One flank of a robot module, carrying a wheel and its gear motor. The same part serves left and right; 24 a year.

Datum: axle centre on the inner face; x along the module, y up, z outward.

- End plates at x ±68, reaching down to y 30: M4 screws at z 8, y 41 and 52; 3 mm dowels at (z 4, y 35.5) and (12.5, 46.5).
- Gear motor, inside, at x 21: 21 mm pilot, four M3 on 26 mm.
- Axle housing, outside, at z 16: 32 mm spigot; 3 mm flange, x −25 to 46; M3 at x −19.5 and 40.5, y ±14.5.
- Gears between them, teeth from z 7.5, up to 26 mm across; the axle ends at z 4.5, and the motor gear's 14 mm hub starts at z 2.4.
- Battery cradle, inside: M3 at x ±40, y 30.
- Belly sheet: M3 at x ±48, y 7, z 8.
- Circuit board: lower edge at y 56, z 8 to 9.6.
- Tyre: 110 mm over its studs, which start at z 25.5; the tyre itself starts at z 22 with an edge rounded by 8 mm, and is 101 mm across at z 24; 240 N at z 45.

The plate has to hold motor and axle at their 21 mm gear centres, so both seats are milled in one piece of 6061. It is 16 mm thick, which lets the gears run inside it: a pocket from the outside leaves a 3 mm wall for the motor, and the axle housing closes it.

The upper part spans the 136 mm between the end plates. Below them only the wheel drive needs support, so the plate narrows to 96 mm, just past the housing's flange. The end screws clamp; two dowels at each end fix the position.

Two pockets from the inside take out weight and leave a 3 mm skin. A slot 2 mm wide and 2 mm deep at both ends of the top edge holds the board's lower edge, so the board can tilt out. A ledge 110 mm long reaches over the tyre's inner edge, on a 3 mm wall with a wide slot behind it. The 240 N wheel load, 37 mm out from the middle of the plate's thickness, bends it with 8.9 N m; 13 mm of full depth on each side of the upper pocket carries it.

The model, in FreeCAD:

```python
"""Side plate."""

import math

import FreeCAD as App
import Part
from FreeCAD import Vector

AXLE_DROP = 88
PITCH = {2: 0.4, 3: 0.5, 4: 0.7, 5: 0.8, 6: 1, 8: 1.25, 16: 1.5, 18: 0.5}
CORE = {2: 1.6, 3: 2.5, 4: 3.3, 5: 4.2, 8: 6.8, 16: 14.5, 18: 17.5}
SMALL_DOWEL = (3, 14)  # ISO 2338 m6
PRESS = -0.01
FRAME_END = 68
SIDE_T, SIDE_LOW, SIDE_HIGH = 16, -21, 57.7  # side plate; heights from the axle
SIDE_SCREWS, SIDE_KNEE = (52, 41), 31.5  # heights from the axle
KEEL_END, KEEL_CORNER = 48, 3.5  # the part of a module that reaches down between its tyres, with the wheel drives
SIDE_DOWELS, SIDE_DOWEL_IN = ((4, 35.5), (12.5, 46.5)), 9  # from the inner face and the axle
LEDGE, LEDGE_WALL = (110, 3, 8), (25, 3)  # over the tyre's inner edge, on a wall that stands proud of the side plate
GAP_L = 100
GAP_DEPTH = 22
BAR = 8
BELLY_SCREW_AT = 7
BOARD = (124, 59, 1.6)
BOARD_SLOT = 2
CRADLE_SCREW = (40, -58)
WHEEL_MODULE = 1
WHEEL_TEETH = 24
WHEEL_PINION_TEETH = 18
GEARHEAD_D = 32
GEARHEAD_PILOT = 21
GEARHEAD_PCD = 26
GEAR_WALL = 3
AXLE_SPIGOT = 32
AXLE_SCREWS = [(x, y) for x in (-19.5, 40.5) for y in (-14.5, 14.5)]
WHEEL_MESH = WHEEL_MODULE * (WHEEL_TEETH + WHEEL_PINION_TEETH) / 2
SLOT_Z = BAR + BOARD[2] - BOARD_SLOT / 2
UP, DOWN = Vector(0, 0, 1), Vector(0, 0, -1)


def ring_of(diameter, count, centre, start=0):
    angles = [math.radians(start + k * 360 / count) for k in range(count)]
    return [centre + Vector(math.cos(a), math.sin(a), 0) * (diameter / 2) for a in angles]


def bore(d, depth, at, into=DOWN):
    return Part.makeCylinder(d / 2, depth, at, into)


def tapped(d, depth, at, into=DOWN):
    """A blind thread, with the tap drill three pitches deeper."""
    return bore(d, depth, at, into).fuse(bore(CORE[d], depth + 3 * PITCH[d], at, into))


def dowel_seat(dowel, depth, at, into):
    """The hole that a dowel is pressed into, so deep."""
    return bore(dowel[0] + PRESS, depth + 1, at, into)


def upright_edges(shape):
    return [e for e in shape.Edges if e.BoundBox.ZLength > 1]


def pocket(x, y, length, width, radius, depth):
    box = Part.makeBox(length, width, depth, Vector(x - length / 2, y - width / 2, 0))
    return box.makeFillet(radius, upright_edges(box))


def slot(y, length, width, depth):
    r = width / 2
    c = length / 2 - r
    edges = [
        Part.LineSegment(Vector(-c, y - r, 0), Vector(c, y - r, 0)).toShape(),
        Part.Arc(Vector(c, y - r, 0), Vector(c + r, y, 0), Vector(c, y + r, 0)).toShape(),
        Part.LineSegment(Vector(c, y + r, 0), Vector(-c, y + r, 0)).toShape(),
        Part.Arc(Vector(-c, y + r, 0), Vector(-c - r, y, 0), Vector(-c, y - r, 0)).toShape(),
    ]
    return Part.Face(Part.Wire(edges)).extrude(Vector(0, 0, depth))


half = [(KEEL_END, SIDE_LOW), (KEEL_END, SIDE_KNEE), (FRAME_END, SIDE_KNEE), (FRAME_END, SIDE_HIGH)]
points = [Vector(x, y, 0) for x, y in half + [(-x, y) for x, y in reversed(half)]]
plate = Part.Face(Part.makePolygon(points + points[:1])).extrude(Vector(0, 0, SIDE_T))
plate = plate.makeFillet(
    KEEL_CORNER, [e for e in upright_edges(plate) if abs(e.CenterOfMass.x) < KEEL_END + 1]
)

# ledge over the tyre, and its wall
ledge = Part.makeBox(*LEDGE, Vector(-LEDGE[0] / 2, SIDE_HIGH - LEDGE[1], SIDE_T))
wall = Part.makeBox(LEDGE[0], *LEDGE_WALL, Vector(-LEDGE[0] / 2, SIDE_HIGH - LEDGE_WALL[0], SIDE_T))
plate = plate.multiFuse([ledge, wall]).removeSplitter()

# the gap behind them
plate = plate.cut(slot(SIDE_HIGH, GAP_L, 2 * GAP_DEPTH, SIDE_T))

# room for the gears
plate = plate.cut(Part.makeCylinder(AXLE_SPIGOT / 2, SIDE_T, Vector(0, 0, GEAR_WALL)))
plate = plate.cut(Part.makeCylinder(GEARHEAD_D / 2 + 1, SIDE_T, Vector(WHEEL_MESH, 0, GEAR_WALL)))

# pockets against weight
plate = plate.cut(pocket(-30, 0, 12, 34, 4, SIDE_T - GEAR_WALL))
plate = plate.cut(pocket(0, 26.5, 70, 13, 4, SIDE_T - GEAR_WALL))

gearhead = Vector(WHEEL_MESH, 0, GEAR_WALL)
holes = [bore(GEARHEAD_PILOT, GEAR_WALL, gearhead)]
holes += [bore(3.2, GEAR_WALL, at) for at in ring_of(GEARHEAD_PCD, 4, gearhead, start=45)]
holes += [tapped(3, 7, Vector(x, y, SIDE_T)) for x, y in AXLE_SCREWS]
for side in (-1, 1):
    inward = Vector(-side, 0, 0)
    for y in SIDE_SCREWS:
        holes.append(tapped(4, 10.6, Vector(side * FRAME_END, y, SIDE_T / 2), inward))
    for z, h in SIDE_DOWELS:
        holes.append(dowel_seat(SMALL_DOWEL, SIDE_DOWEL_IN, Vector(side * FRAME_END, h, z), inward))
    holes.append(tapped(3, 7.5, Vector(side * CRADLE_SCREW[0], AXLE_DROP + CRADLE_SCREW[1], 0), UP))
    # on the two ends of the keel
    holes.append(tapped(3, 6.5, Vector(side * KEEL_END, BELLY_SCREW_AT, SIDE_T / 2), inward))
for hole in holes:
    plate = plate.cut(hole)

# slot for the board
plate = plate.cut(
    Part.makeBox(
        2 * FRAME_END,
        2 * BOARD_SLOT,
        BOARD_SLOT,
        Vector(-FRAME_END, SIDE_HIGH - BOARD_SLOT, SLOT_Z - BOARD_SLOT / 2),
    )
)

result = plate.removeSplitter()
Part.show(result)
```
